- Fixed base of a 250 kg robot arm; it also houses the arm's cable coil. 600 a year.
- Datum: floor and the vertical first axis, x forward.
- Floor: riser 400 mm square, four M16 bolts on a 300 mm square, 6 mm locating pins at x = ±120, y = ±162.
- Top: a reducer's 200 mm disc bears 276 mm up, held from below by nine M12 on a 160 mm circle. A 70 mm cable tube with an 84 × 4 mm flange is pressed in at the centre.
- Grease leaves the disc 80 mm behind the axis and must reach a plug at the rear.
- Rear: connector panel 226 × 200 mm, seated at x = -135, centred 145 mm up, six M6; hands must get in behind it.
- A cable floor plate hangs 10 mm above the floor on four M5.
- The panel's earth strap ends under the roof, 54 mm behind the axis, on an M4 screw and bare metal.
- A 28 mm stop pin stands at x = 158. An overrun loads it with 41 kN, 320 mm up.
- Overturning moment: about 7 kN m in an overrun.

The base doesn't move, so weight costs no drive torque, and cast iron gives a stiff box cheaply. At 600 a year it is sand-cast over a core, with a second core under the stop boss, and milled from three sides.

Overturning square to a side puts 7 / (2 × 0.3) = 12 kN on each of two floor bolts. The arm turns, so it can also pull over a corner, and one bolt then takes 7 / (0.3 × √2) = 16.5 kN. The 20 mm foot spreads this into lobes at the corners. The stop's blow twists the box with 41 × 0.158 = 6.5 kN m. Over about 0.08 m² and 11 mm of wall that is 3.7 MPa, before the rear window's effect.

The window is 196 × 156 mm, which leaves a land for the panel's gasket and screws. The roof is 24 mm thick under the reducer, so the M12 heads bear on solid metal. The stop pin gets its own boss, 62 × 76 mm, running through the wall, with a hole 56 mm deep. An 8 mm drilling leads the grease down to a cross passage and a threaded port at the rear.

CAD program (CadQuery, mm):

```python
"""Pedestal."""

import math
import cadquery as cq

DRAFT, STOCK, LEAD = 1.5, 3, 0.5  # degrees of draft, machining stock, lead-in chamfer
EASED = 0.12
PITCH = {3: 0.5, 4: 0.7, 5: 0.8, 6: 1, 8: 1.25, 10: 1.5, 12: 1.75}  # ISO 261
TAP_DRILL = {3: 2.5, 4: 3.3, 5: 4.2, 6: 5, 8: 6.8, 10: 8.5, 12: 10.2}
CLEARANCE = {3: 3.4, 4: 4.5, 5: 5.5, 6: 6.6, 8: 9, 10: 11, 12: 13.5}  # ISO 273
COUNTERBORE = {3: 6.5, 4: 8, 5: 10, 6: 12, 8: 15, 10: 18, 12: 20}
PLUG_D, PLUG_PITCH, PLUG_LENGTH, PORT_RECESS = 10, 1, 8, 16  # DIN 906; the recess takes the socket for a DIN 71412 nipple


def about_x(half):
    """An outline from its upper half."""
    return [*half, *((a, -b) for a, b in reversed(half) if b)]


TUBE_SEAL_D = 70
BASE_SQUARE, FOOT_THICK, FOOT_RADIUS, FOOT_HOLES = 343, 20, 22, 300
FOOT_LOBE, FOOT_WAIST, FOOT_SET_BACK = 66, 70, 16
PEDESTAL_TOP, PEDESTAL_WALL, PEDESTAL_CEILING = 280, 11, 252  # wall and ceiling
PEDESTAL_ROWS = [(-STOCK, -141, 28, 160), (268, -136, 16, 149), (PEDESTAL_TOP + STOCK, -133, 12, 143)]  # z, rear face, centre and radius of the round front
PEDESTAL_CORNER, PEDESTAL_BACK = 32, -124  # inner face behind the panel
PEDESTAL_FLAT = [(170, -10), (164, 290), (220, 290), (220, -10)]
STOP_BOSS, STOP_BOSS_X, STOP_BOSS_CORNER, STOP_BOSS_LOW = (62, 76), 159, 24, 212  # it goes through the wall
J1_CARRIER_D = 200
J1_CARRIER_LOW = 276
TUBE_FLANGE = 84
PANEL_X, PANEL_Z, PANEL_SIZE, PANEL_WINDOW = -135, 145, (226, 200), (196, 156)
EARTH_BOSS_X, EARTH_BOSS_D, EARTH_BOSS_HIGH = -54, 16, 3  # under the ceiling
FLOOR_PLATE_Z = 10
FLOOR_LUGS, FLOOR_LUG_D, FLOOR_LUG_HIGH = about_x([(-112, 110), (115, 102)]), 32, 16
J1_STOP_RADIUS, J1_STOP_D, J1_STOP_SUNK = 158, 28, 56
J1_OUTLET_X, J1_OUTLET_D = -80, 8  # the grease leaves through the reducer's carrier


def looking_down(z, x=0):
    """A workplane on an underside."""
    return cq.Workplane(cq.Plane(origin=(x, 0, z), xDir=(1, 0, 0), normal=(0, 0, -1)))


def tap(spots, size, reach):
    """Threaded holes for screws that reach this far into the metal."""
    depth = reach + 2 * PITCH[size]
    return spots.cboreHole(TAP_DRILL[size], size, depth, depth + 2 * PITCH[size])


def pedestal_section(z, rear, centre, radius, corner):
    return (
        cq.Workplane("XY", origin=(0, 0, z))
        .moveTo(centre, radius)
        .lineTo(rear + corner, radius)
        .tangentArcPoint((rear, radius - corner), relative=False)
        .lineTo(rear, corner - radius)
        .tangentArcPoint((rear + corner, -radius), relative=False)
        .lineTo(centre, -radius)
        .threePointArc((centre + radius, 0), (centre, radius))
        .close()
        .val()
    )


stop_boss = (
    cq.Workplane("XY", origin=(STOP_BOSS_X, 0, STOP_BOSS_LOW))
    .placeSketch(cq.Sketch().rect(*STOP_BOSS).vertices().fillet(STOP_BOSS_CORNER))
    .extrude(PEDESTAL_TOP + STOCK - STOP_BOSS_LOW, taper=1)
)
front_flat = cq.Workplane("XZ").polyline(PEDESTAL_FLAT).close().extrude(1000, both=True)

# Outer skin
half = BASE_SQUARE / 2
side = [(half - FOOT_SET_BACK, FOOT_WAIST), (half, half - FOOT_LOBE), (half, half), (half - FOOT_LOBE, half), (FOOT_WAIST, half - FOOT_SET_BACK)]
outline = about_x(side + [(-x, y) for x, y in reversed(side)])
foot = (
    cq.Workplane("XY", origin=(0, 0, -STOCK))
    .placeSketch(cq.Sketch().polygon(outline + outline[:1]).vertices().fillet(FOOT_RADIUS))
    .extrude(FOOT_THICK + STOCK, taper=DRAFT)
)
skin = (
    cq.Workplane(obj=cq.Solid.makeLoft([pedestal_section(*row, PEDESTAL_CORNER) for row in PEDESTAL_ROWS], True))
    .cut(front_flat)
    .union(stop_boss)
    .union(foot)
)

# Room inside
rows = [(z, PEDESTAL_BACK, centre, radius - PEDESTAL_WALL) for z, (*_, centre, radius) in zip((-STOCK, PEDESTAL_CEILING), PEDESTAL_ROWS)]
(low_x, low_z), (high_x, high_z) = PEDESTAL_FLAT[:2]
wall_along_x = PEDESTAL_WALL * math.hypot(1, (high_x - low_x) / (high_z - low_z))  # the flat leans
earth_boss = looking_down(PEDESTAL_CEILING, EARTH_BOSS_X).circle(EARTH_BOSS_D / 2).extrude(EARTH_BOSS_HIGH + STOCK, taper=5)
floor_lugs = (
    cq.Workplane("XY", origin=(0, 0, FLOOR_PLATE_Z))
    .pushPoints(FLOOR_LUGS)
    .circle(FLOOR_LUG_D / 2)
    .extrude(FLOOR_LUG_HIGH)
)
room = (
    cq.Workplane(obj=cq.Solid.makeLoft([pedestal_section(*row, PEDESTAL_CORNER - PEDESTAL_WALL) for row in rows], True))
    .cut(front_flat.translate((-wall_along_x, 0, 0)))
    .faces(">Z")
    .edges()
    .fillet(6)
    .cut(earth_boss)
    .cut(stop_boss)
    .cut(floor_lugs)
)

# Milled faces and the panel's window
sole = cq.Workplane("XY").rect(360, 360).extrude(-STOCK)
top_face = cq.Workplane("XY", origin=(25, 0, PEDESTAL_TOP)).rect(340, 300).extrude(STOCK)
panel_flat = (
    cq.Workplane("YZ", origin=(PANEL_X, 0, PANEL_Z))
    .rect(PANEL_SIZE[0] + 4, PANEL_SIZE[1] + 4)
    .extrude(-6)
    .edges("|X")
    .fillet(12)
)
panel_opening = (
    cq.Workplane("YZ", origin=(PANEL_X + 12, 0, PANEL_Z))
    .rect(*PANEL_WINDOW)
    .extrude(-12)
    .edges("|X")
    .fillet(12)
)

# Bores with a lead-in
seat_r, seat_depth, seal_r = (J1_CARRIER_D + EASED) / 2, PEDESTAL_TOP - J1_CARRIER_LOW, TUBE_SEAL_D / 2
flange_r = (TUBE_FLANGE + 1) / 2
carrier_seat = (
    cq.Workplane("XZ", origin=(0, 0, PEDESTAL_TOP))
    .polyline([
        (0, 0), (seat_r + LEAD, 0), (seat_r, -LEAD), (seat_r, -seat_depth),
        (flange_r, -seat_depth), (flange_r, -8),
        (seal_r + LEAD, -8), (seal_r, -8 - LEAD), (seal_r, -30), (0, -30),
    ])
    .close()
    .revolve(360, (0, 0, 0), (0, 1, 0))
)
stop_r = J1_STOP_D / 2
j1_stop = (
    cq.Workplane("XZ", origin=(J1_STOP_RADIUS, 0, PEDESTAL_TOP))
    .polyline([(0, 0), (stop_r + LEAD, 0), (stop_r, -LEAD), (stop_r, -J1_STOP_SUNK), (0, -J1_STOP_SUNK)])
    .close()
    .revolve(360, (0, 0, 0), (0, 1, 0))
)

pedestal = (
    skin.cut(room)
    .cut(sole)
    .cut(top_face)
    .cut(panel_flat)
    .cut(panel_opening)
    .cut(carrier_seat)
    .cut(j1_stop)
)

# for ISO 4762 M16 with ISO 7092 washers
foot_top = cq.Workplane("XY", origin=(0, 0, FOOT_THICK))
pedestal = pedestal.copyWorkplane(foot_top).rarray(FOOT_HOLES, FOOT_HOLES, 2, 2).cboreHole(18, 30, 2, FOOT_THICK + 1)
# for locating pins
pedestal = pedestal.copyWorkplane(foot_top).rarray(240, 324, 2, 2).hole(6, FOOT_THICK + 2 * STOCK)

# Seat of the earth screw
earth_z = PEDESTAL_CEILING - EARTH_BOSS_HIGH
pedestal = pedestal.copyWorkplane(looking_down(earth_z - STOCK, EARTH_BOSS_X)).hole(COUNTERBORE[12], STOCK)

# Grease outlet, with the thread of a taper plug
pedestal = (
    pedestal.copyWorkplane(cq.Workplane("XY", origin=(J1_OUTLET_X, 0, 277)))
    .hole(J1_OUTLET_D, 18)
    .copyWorkplane(cq.Workplane("ZY", origin=(-138, 0, 264)))
    .hole(PORT_RECESS, 4)
    .copyWorkplane(cq.Workplane("ZY", origin=(-134, 0, 264)))
    .cboreHole(PLUG_D - PLUG_PITCH, PLUG_D, PLUG_LENGTH + 2 * PLUG_PITCH, 53)
)

# Carrier screws, from below
pedestal = (
    pedestal.copyWorkplane(looking_down(J1_CARRIER_LOW - 22 - 4))
    .polarArray(80, 0, 360, 9)
    .cboreHole(CLEARANCE[12], COUNTERBORE[12], 4, 22 + 4)
)

# Threads for the panel, the floor plate and the earth screw
panel_face = cq.Workplane("ZY", origin=(PANEL_X, 0, PANEL_Z))
pedestal = tap(pedestal.copyWorkplane(panel_face).rarray(178, 100, 2, 3), 6, 12)
pedestal = tap(pedestal.copyWorkplane(looking_down(FLOOR_PLATE_Z)).pushPoints(FLOOR_LUGS), 5, 8)
pedestal = tap(pedestal.copyWorkplane(looking_down(earth_z, EARTH_BOSS_X)), 4, 5)

result = pedestal
```
